At a robot's wrist a corrugated hose ends beside a turning cable drum. This part holds the hose's end still and sends its two lines on to the drum. Lengths are along the drum's axis from its rear face; the part itself does not turn.

- Drum: core 124 mm across from 20 to 137 mm, with a 200 mm flange behind and a 184 mm flange in front. It turns 220° either way.
- Hose: 64 mm outside, with ring grooves. It arrives square to the drum's axis and pulls and swings as the wrist bends.
- Lines: a cable and an air hose, 6 mm each. They must come out behind the part, into a lane 32 mm from the datum, without a sharp bend.
- Support: a flat steel leg 60 mm wide, 132 mm from the drum's axis, with two M8 screws at 58 and 90 mm.
- Spatter and dust. 100 a year, without moulds.

The part has to bend two lines around a drum without touching it, so it is a piece of a ring, milled from a block of 6061. It spans 108° between radii of 64 and 144 mm, 2 mm clear of the drum's core. It lies from 43 to 133 mm along the axis. That leaves 4 mm to the front flange and a 23 mm lane behind for the lines.

The hose plugs into a socket 64 mm wide and 22 mm deep, 103 mm from the axis. Two M6 set screws, one from each face, stand with their tips in a groove of the hose and hold it against pulling.

Past the socket, a 32 mm hole leads into a channel 46 mm wide that follows the ring. It is open at both faces, so the lines curve gently and leave to the rear.

A flat at 132 mm seats the leg, whose M8 screws hold in 19 mm of thread.

The part in build123d (millimetres):

```python
"""Hose guide."""

import math
from dataclasses import dataclass
from build123d import *

LEAD = 0.5
PITCH = {3: 0.5, 4: 0.7, 5: 0.8, 6: 1, 8: 1.25, 10: 1.5, 12: 1.75, 16: 2, 20: 2.5}
CLEAR = {3: 3.4, 4: 4.5, 5: 5.5, 6: 6.6, 8: 9, 10: 11, 12: 13.5, 16: 17.5, 20: 22}  # ISO 273, medium
HEAD = {3: (5.5, 2.5), 4: (7, 3), 5: (8.5, 4), 6: (10, 5), 8: (13, 6), 10: (16, 8), 12: (18, 10), 16: (24, 14), 20: (30, 17)}  # ISO 4762: head, key
POINT = 0.5 / math.tan(math.radians(59))  # a drill's point, in diameters
PLATE = 6
WAYS = {s + a: Vector(*(float(s + "1") * (a == b) for b in "XYZ")) for a in "XYZ" for s in "+-"}
PLANES = {"X": Plane.YZ, "Y": Plane.ZX, "Z": Plane.XY}  # outlines across an axis are given in (y, z), (z, x) and (x, y)


def polar(r, angle, u=0, v=0):
    return u + r * math.cos(math.radians(angle)), v + r * math.sin(math.radians(angle))


def spot(way, level, u=0, v=0):
    """The point at that level along the axis of way, and at (u, v) across it."""
    return PLANES[way[-1]].from_local_coords((u, v, level))


def facing(way, level, centre=(0, 0), turn=0):
    """Where a round piece stands with its z along way; turn is the bearing of its x in the outline's plane."""
    return Plane(spot(way, level, *centre), spot(way, 0, *polar(1, turn)), WAYS[way]).location


def belt(circles, grow=0):
    """A closed outline of arcs and tangents, anticlockwise round circles (u, v, radius); a negative radius is a hollow corner."""
    rounds = [(Vector(u, v), r + grow) for u, v, r in circles]
    normals = [math.atan2((b - a).Y, (b - a).X) - math.acos((p - q) / (b - a).length) for (a, p), (b, q) in zip(rounds, rounds[1:] + rounds[:1])]
    on = lambda k, t: rounds[k][0] + Vector(math.cos(t), math.sin(t)) * rounds[k][1]
    edges = []
    for k, (_, r) in enumerate(rounds):
        sweep = (normals[k] - normals[k - 1]) % math.tau - math.tau * (r < 0)
        edges.append(Edge.make_three_point_arc(on(k, normals[k - 1]), on(k, normals[k - 1] + sweep / 2), on(k, normals[k])))
        edges.append(Edge.make_line(on(k, normals[k]), on((k + 1) % len(rounds), normals[k])))
    return Wire(edges)


def corners(*points):
    """The circles of a polygon with rounded corners (u, v, radius), anticlockwise."""
    out = []
    for before, (u, v, r), after in zip(points[-1:] + points[:-1], points, points[1:] + points[:1]):
        a, b = ((Vector(*p[:2]) - Vector(u, v)).normalized() for p in (before, after))
        centre = Vector(u, v) + (a + b) * (r / abs(a.cross(b).Z))
        out.append((centre.X, centre.Y, -r if a.cross(b).Z > 0 else r))
    return out


def oblong(u0, u1, v0, v1, r):
    return corners((u0, v0, r), (u1, v0, r), (u1, v1, r), (u0, v1, r))


def sketch(axis, level, circles, grow=0):
    return PLANES[axis].offset(level) * Face(belt(circles, grow))


def prism(axis, start, end, circles, grow=0):
    return Solid.extrude(sketch(axis, start, circles, grow), WAYS["+" + axis] * (end - start))


def spun(profile, axis="Z", centre=(0, 0)):
    """A body of revolution from corners (radius, level) or (radius, level, fillet)."""
    with BuildPart() as p:
        with BuildSketch(Plane.XZ) as half:
            with BuildLine():
                Polyline([c[:2] for c in profile], close=True)
            make_face()
            for r, z, round_ in (c for c in profile if len(c) == 3):
                fillet(half.vertices().sort_by_distance((r, z, 0))[0], round_)
        revolve(axis=Axis.Z)
    return facing("+" + axis, 0, centre) * p.part


@dataclass
class Seat:
    """A round face or bore: all within d is cut away, from level up to top; a fitting bore has a lead-in at mouth."""
    name: str
    way: str
    level: float
    top: float
    d: float
    centre: tuple = (0, 0)
    mouth: float = None

    def solid(self):
        r, high = self.d / 2, abs(self.top - self.level)
        wall = [(r, high)]
        if self.mouth is not None:
            deep = abs(self.mouth - self.level)
            wall = [(r, deep - LEAD), (r + LEAD, deep)] + [(r, deep + LEAD), (r, high)] * (high > deep + LEAD)
        return facing(self.way, self.level, self.centre) * spun([(0, 0), (r, 0), *wall, (0, wall[-1][1])])


@dataclass
class Pocket:
    """A face or pocket of any outline, cut from level up to top."""
    name: str
    way: str
    level: float
    top: float
    outline: list
    grow: float = 0

    def solid(self):
        return prism(self.way[1], self.level, self.top, self.outline, self.grow)


@dataclass
class Holes:
    """Holes whose mouths look along way. thread: the tapped length; kind: drill, ream or flat (a counterbore)."""
    name: str
    way: str
    level: float
    points: list
    d: float
    depth: float
    thread: float = 0
    kind: str = "drill"
    fine: float = 0
    run_out: float = 2  # what a reamer leaves of the depth

    @property
    def pitch(self):
        return self.fine or PITCH[self.d]

    @property
    def core(self):
        return round(self.d - self.pitch + 0.01, 1) if self.thread else self.d - 0.2 * (self.kind == "ream")

    def solid(self):
        r, full = self.core / 2, self.thread or (self.depth - self.run_out) * (self.kind == "ream")
        mouth = [(self.d / 2, 0), (self.d / 2, -full), *[(r, -full)] * (full < self.depth)] if full else [(r, 0)]
        hole = spun([(0, 0), *mouth, (r, -self.depth), (0, -self.depth - POINT * self.core * (self.kind != "flat"))])
        return [facing(self.way, self.level, p) * hole for p in self.points]


def tapped(name, way, level, points, size, engaged, fine=0):
    pitch = fine or PITCH[size]
    return Holes(name, way, level, points, size, math.ceil(engaged + 5 * pitch), math.ceil(engaged + 2 * pitch), fine=fine)


def machine(cuts):
    """Takes the features off the part that is being built: the faces and seats, then the holes."""
    seats, holes = [cut.solid() for cut in cuts if not isinstance(cut, Holes)], [hole for cut in cuts if isinstance(cut, Holes) for hole in cut.solid()]
    for tools in filter(None, (seats, holes)):
        add(tools, mode=Mode.SUBTRACT)


@dataclass
class Bolts:
    """Socket cap screws whose heads bear at level and look along way; they pass through grip and hold in what lies under it."""
    size: int
    length: int
    way: str
    level: float
    points: list
    grip: float

    def clear(self, name, sunk=0):
        """Their clearance holes, counterbored from sunk above the heads' seat."""
        mouth = self.level + float(self.way[0] + "1") * sunk
        bores = [Holes(name + " counterbores", self.way, mouth, self.points, HEAD[self.size][0] + 2, sunk, kind="flat")]
        return [Holes(name, self.way, mouth, self.points, CLEAR[self.size], sunk + self.grip + 1)] + bores * bool(sunk)

    def tapped(self, name, wall=0):
        """Their threads: as deep as the screws need, or through a wall of that thickness."""
        return tapped(name, self.way, self.level - float(self.way[0] + "1") * self.grip, self.points, self.size, wall or self.length - self.grip)


@dataclass
class Milled:
    """A blank of one outline, from start to end along an axis."""
    axis: str
    start: float
    end: float
    outline: list

    def solid(self):
        return prism(self.axis, self.start, self.end, self.outline)


HOSE = 64
DRUM_CORE = 124
GUIDE_R = 144
GUIDE_GAP = 2
GUIDE_SWEEP = 108
GUIDE_FLAT = 132
HOSE_AT = (88, 103)
GUIDE_INSIDE = DRUM_CORE / 2 + GUIDE_GAP
HOSE_GUIDE = Milled("Z", 43, 133, [(GUIDE_INSIDE + 4.2, 4, 4), (GUIDE_R - 3.8, 4, 4), (0, 0, GUIDE_R), (*polar(GUIDE_R - 3.8, GUIDE_SWEEP), 4), (*polar(GUIDE_INSIDE + 4.3, GUIDE_SWEEP - 6), 4), (0, 0, -GUIDE_INSIDE)])
GUIDE_BOLTS = Bolts(8, 25, "+Y", GUIDE_FLAT + PLATE, [(58, 0), (90, 0)], PLATE)
GUIDE_LEG_HALF = 30
HOSE_SCREWS = [Holes("hose screw", way, level, [(HOSE_AT[1], 11)], 6, 19, 16) for way, level in (("+Z", HOSE_GUIDE.end), ("-Z", HOSE_GUIDE.start))]  # their tips stand in a groove of the hose
CABLE_CHANNEL = [(*polar(HOSE_AT[1], 30), 23), (0, 0, 125.8), (*polar(HOSE_AT[1], 66), 23), (0, 0, -79.8)]
HOSE_GUIDE_CUTS = [Pocket("cable channel", "+Z", HOSE_AT[0] - 1, HOSE_GUIDE.end, CABLE_CHANNEL), Pocket("cable channel", "-Z", HOSE_AT[0], HOSE_GUIDE.start, CABLE_CHANNEL),
                   Seat("hose socket", "-Y", 22, 0, HOSE, HOSE_AT, 0), Seat("cable way", "-Y", 46, 22, 32, (HOSE_AT[0], HOSE_AT[1] - 4)),
                   Pocket("seat of the bracket", "+Y", GUIDE_FLAT, GUIDE_R + 1, oblong(28, 112, -62, GUIDE_LEG_HALF + 2, 11)), GUIDE_BOLTS.tapped("bracket screws")]
blank = HOSE_GUIDE
cuts = HOSE_GUIDE_CUTS + HOSE_SCREWS

with BuildPart() as p:
    add(blank.solid())
    machine(cuts)

result = p.part
```
